An inductive switch tells a robot that a gripper's jaw is open. It needs something to see, carried along in the jaw and adjustable. Datum: the jaw's outer end and underside.
- Track in the jaw, open below: 8.8 mm wide; from height 3.5 to its roof at 4.7 it is 10.8 mm wide. It ends 14 mm in, where it is 10.5 mm wide with corners of 0.85 mm radius.
- Adjustment: an M2.5 spindle runs along the track at height 2.6, 2.3 mm left of centre as seen from the jaw's outer end. It turns but doesn't move along.
- A set screw behind the part, on the centreline at height 2.6, must be reached from the jaw's end with a 0.9 mm key.
- Switch: flush M8, 1.5 mm range on steel, its face 0.5 mm below the jaw's underside.
- Normal setting: outer face 10.2 mm in, with at least 0.5 mm more inward.
- Nothing may hang below the jaw. 1,000 a year.

Inductive switches see steel best, so this is C45, milled and blackened. Its underside lies 0.2 mm inside the jaw. That puts it 0.7 mm above the switch, half the range, and keeps it off whatever the jaw slides on.

The section is a T. The lower part is 8.68 mm wide, with 0.06 mm of play a side. Wings 9.8 mm across hang in the wider top of the track, so the part can't drop out or turn with the spindle.

From the normal setting to the track's end there are 3.8 mm. A length of 3 mm leaves 0.8 mm for adjustment and gives the M2.5 thread more than six turns.

A plain 1.2 mm hole on the centreline leads the key through to the set screw. The inner corners are chamfered, which helps the part into the track and clear of its rounded end.

The model, in FreeCAD:

```python
"""Open target. x = 0 at its own outer face, +x toward the jaw's outer end; z = 0 at the jaw's underside."""

import FreeCAD as App
import Part
from FreeCAD import Vector

EDGE = 0.3
FINE_EDGE = 0.2
LEAD = 0.5  # chamfer on an end that must find a slot
TRACK_W = 8.8
TRACK_H = 4.7
WING_SLOT_H = 1.2
TARGET_PLAY = 0.06  # a side
TARGET_WINGS = 9.8
TARGET_OPEN_L = 3
SPINDLE = 2.5
SPINDLE_Y = -2.3
SPINDLE_Z = 2.6
KEY_WAY = 1.2  # leads the 0.9 mm key through the target to the clamp screw
TARGET_W = TRACK_W - 2 * TARGET_PLAY
WING_Z = TRACK_H - WING_SLOT_H


def plate(length, width, corner, z, height):
    """A plate from x = -length to 0, with its two corners at -x chamfered."""
    y = width / 2
    points = [
        Vector(0, -y, z),
        Vector(0, y, z),
        Vector(corner - length, y, z),
        Vector(-length, y - corner, z),
        Vector(-length, corner - y, z),
        Vector(corner - length, -y, z),
    ]
    outline = Part.makePolygon(points + points[:1])
    return Part.Face(outline).extrude(Vector(0, 0, height))


def bore(d, depth, y, z):
    return Part.makeCylinder(d / 2, depth, Vector(0, y, z), Vector(-1, 0, 0))


length = TARGET_OPEN_L

plan = plate(length, TARGET_W, EDGE, FINE_EDGE, WING_Z + TARGET_PLAY - FINE_EDGE)
wings = plate(length, TARGET_WINGS, LEAD, WING_Z + TARGET_PLAY, WING_SLOT_H - 2 * TARGET_PLAY)
target = plan.fuse(wings).removeSplitter()
target = target.cut(bore(SPINDLE, length, SPINDLE_Y, SPINDLE_Z))
target = target.cut(bore(KEY_WAY, length, 0, SPINDLE_Z))

result = target
Part.show(result)
```
